Three crank pins move a heated rack round a 2 mm circle at up to 1,200 rpm, and a plate between them and the rack has to pass on 58 N without letting the rack turn; 300 a year. Measured from midway between the front pins, 626 bearings (19 mm outside, 6 mm wide) sit at (45, 0), which is driven, (-45, 0) and (0, 130); the rack stands on 8 mm spacers with M4 screws at (±74, 0) and (±74, 115), and a cable clip needs an M4 thread at (100, 95). The plate has 17.5 mm of height between counterweights and foam, a motor stands beyond x 94 as far back as y 25, and it may warm to 60 C while the steel base that holds the shafts stays near 20 C.

All that this plate weighs must be shaken and balanced, so it is aluminium with a window of 128 x 92 mm. The window saves 12.8 x 9.2 x 1 x 2.7 = 318 g, or 5 N of pull at 1,200 rpm.

At 10 mm thick it holds a bearing seat 6 mm deep from below and a 4 mm shoulder above it. Threads beside each seat take screws whose washers keep the ring in.

Only the driven pin's seat, 18.98 mm, is a press fit, and it sets the rack's place. Three tight seats would jam as the plate warms: over the 138 mm to the rear pin it grows by 138 x 0.000023 x 40 = 0.13 mm. The other two are 19.3 mm, with 0.15 mm of play each way, and a groove in each holds an O-ring that centres the bearing softly.

The outline is laser-cut. The seats are then bored in one set-up, so that they lie parallel. A small ear carries the cable clip behind the motor.

The part in OpenSCAD (millimetres):

```openscad
// Carrier. The origin lies 75 mm in front of the midpoint between the front pins,
// so y here is the brief's y plus 75; z = 0 is the underside.

$fn = 96;

MOUNT_W = 160;
MOUNTS = [for (x = [-74, 74], y = [75, 190]) [x, y]];
PINS = [[45, 75], [-45, 75], [0, 205]];
PIN_BEARING = [6, 19, 6];
KEEPER_X = 14.2;
PIN_SEAT = PIN_BEARING[1] - 0.02;
IDLER_SEAT = PIN_BEARING[1] + 0.3;
RING_GROOVE = 21.4;
RING_WIDE = 2;
PIN_THROUGH = 16;
CARRIER_T = 10;
RACK_CLIP = [88, 170];
CLIP_ARM = 12;
CORNER_R = 6;
eps = 0.01;

function keepers(places) = [for (p = places, s = [-1, 1]) [p[0] + s * KEEPER_X, p[1]]];

CARRIER_THREADS = concat(MOUNTS, keepers(PINS), [[RACK_CLIP[0] + CLIP_ARM, RACK_CLIP[1]]]);

// Rounds the outer and the inner corners of an outline.
module rounded(r) {
    offset(r = r) offset(delta = -r)
        offset(r = -r) offset(delta = r)
            children();
}

module carrier_outline() {
    side = MOUNT_W / 2;
    x = RACK_CLIP[0] + CLIP_ARM + 8;
    y = RACK_CLIP[1];
    difference() {
        rounded(CORNER_R)
            polygon([
                [-side, 58], [side, 58],
                [side, y - 10], [x, y - 10], [x, y + 10], [side, y + 10],
                [side, 205], [25, 222], [-25, 222], [-side, 205]
            ]);
        translate([0, 139])
            rounded(CORNER_R)
                square([128, 92], center = true);
    }
}

module pin_hole(seat) {
    translate([0, 0, -eps]) {
        cylinder(d = PIN_THROUGH, h = CARRIER_T + 2 * eps);
        cylinder(d = seat, h = PIN_BEARING[2] + eps);
    }
}

module ring_groove() {
    translate([0, 0, PIN_BEARING[2] / 2])
        cylinder(d = RING_GROOVE, h = RING_WIDE, center = true);
}

module carrier() {
    difference() {
        linear_extrude(CARRIER_T) carrier_outline();
        translate(PINS[0]) pin_hole(PIN_SEAT);
        for (p = [PINS[1], PINS[2]])
            translate(p) {
                pin_hole(IDLER_SEAT);
                ring_groove();
            }
        for (p = CARRIER_THREADS)
            translate([p[0], p[1], -eps])
                cylinder(r = 2, h = CARRIER_T + 2 * eps);
    }
}

carrier();
```
